Restaurant floors are greasy, and our delivery robot has to pull and brake on them. Please design the tread for its two drive wheels, 240 a year.

The aluminium hub has a cylindrical seat 88 mm in diameter and 29 mm wide, with a lip 93 mm in diameter at its inner end and a 1 mm chamfer at its outer end. The axle stands 53 mm above the floor. Each wheel carries 113 N on the level and up to 290 N on a ramp's crest. It passes 3 N m at peak and turns on the spot many times an hour. The tread must not creep round the hub or work off it, and cooking oil and degreaser must not soften it.

Cooking oil swells natural rubber, so I choose NBR. A separate ring stretched on the hub could creep once oil got under it. This one is pressed and vulcanised on to the primed hub instead. The bond has plenty in hand: 3 N m at a radius of 44 mm is 68 N, spread over π x 88 x 29 = 8,000 mm², or less than 0.01 MPa.

The axle height asks for a diameter of 106 mm, which leaves 9 mm of rubber on the 88 mm seat. The tread is 30 mm wide: it butts against the lip and ends flush with the hub's outer face. The program's straight bore leaves the hub's chamfer open, but in the mould the rubber fills it. Both outer edges are rounded by 4 mm, so 22 mm of flat tread meets the floor. A plain surface would miss the first need: oil can't escape from under a smooth tread, which then slides on it. The peak torque is 3 N m / 0.053 m = 57 N at the floor, which asks a friction coefficient of 0.5 under 113 N; smooth rubber on an oily tile can give less than 0.2. So 60 grooves run straight across the tread, 1.5 mm wide and 2 mm deep. They let the oil out at both sides, leave 7 mm of rubber under them and still draw from a simple mould. How well the grooved tread grips isn't known yet: it must be measured on an oiled tile, and the robot's pull, speed and braking set to suit. Below a coefficient of 0.21 no setting helps: a 1:12 ramp pulls the loaded robot with 48 N, and the two drive wheels press on it with 2 x 113 = 226 N. A tread that grips less must be changed before the robot goes on a greasy ramp.

The price is that a worn tread is changed together with its hub.

The part in build123d (millimetres):

```python
"""Tyre."""

from build123d import *

WHEEL_D = 106
WHEEL_W = 32
HUB_D = 88
HUB_LIP_W = 2
TYRE_W, TYRE_R = WHEEL_W - HUB_LIP_W, 4
GROOVES, GROOVE_W, GROOVE_DEPTH = 60, 1.5, 2  # straight across the tread, to let oil out


def turned(*profile):
    """A solid of revolution about z from (diameter, z) corners."""
    with BuildPart() as part:
        with BuildSketch(Plane.XZ):
            with BuildLine():
                Polyline([(d / 2, z) for d, z in profile], close=True)
            make_face()
        revolve()
    return part.part


def ring(d, bore, height):
    return turned((bore, 0), (d, 0), (d, height), (bore, height))


with BuildPart() as part:
    add(ring(WHEEL_D, HUB_D, TYRE_W))
    fillet(part.edges().filter_by(GeomType.CIRCLE).sort_by(SortBy.RADIUS)[-2:], TYRE_R)
    with BuildSketch():
        with PolarLocations(WHEEL_D / 2, GROOVES):
            Rectangle(2 * GROOVE_DEPTH, GROOVE_W)
    extrude(amount=TYRE_W, mode=Mode.SUBTRACT)

result = part.part
```
